A tug's driven wheel swings in a round opening in the steel deck and throws up water from wet floors. I need a wall round that opening, to keep the spray from the electrics beside it.

Measure from the steering axis and the deck's top face. The opening is 356 mm across. The drive sweeps a radius of 168 mm inside it. A flat guard disc, 350 mm across, turns with the drive at 97 to 99 mm above the deck and closes the top. The chassis walls stand 190 mm from the axis on both sides. A gear held by the chassis hangs over the rim, 114 mm above the deck; the screw head under its middle, just inside the rim, comes down to 108 mm.

Nothing loads the wall apart from spray and the odd stone. We build 60 tugs a year.

A plain ring does this: a strip of 1.9 mm DC01, laser-cut, rolled and closed with one welded seam, then welded to the deck.

Its bore is 356 mm, the same as the opening, so no ledge collects water. The drive passes with 10 mm to spare and the guard disc turns with a gap of 3 mm. Outside it measures 359.8 mm, which leaves 10 mm to each chassis wall for the weld.

The height is the size that matters. At 103 mm the rim stands 4 mm above the guard disc, so spray that passes the gap meets a wall instead of flying outward. The gear above clears the rim by 11 mm, and its screw head still stays 5 mm higher than the rim.

The sheet carries no load, so the thickness of ordinary cover sheet is enough.

The model, in CadQuery:

```python
"""Wheel well."""

import cadquery as cq

SHEET = 1.9
SLAB = 19.05
DECK_Z = 190
DECK_TOP = DECK_Z + SLAB
WELL_D = 356
GUARD_Z = 306

bore = WELL_D
outside = WELL_D + 2 * SHEET
height = GUARD_Z + 6 - DECK_TOP

result = cq.Workplane("XY").circle(outside / 2).circle(bore / 2).extrude(height)
```
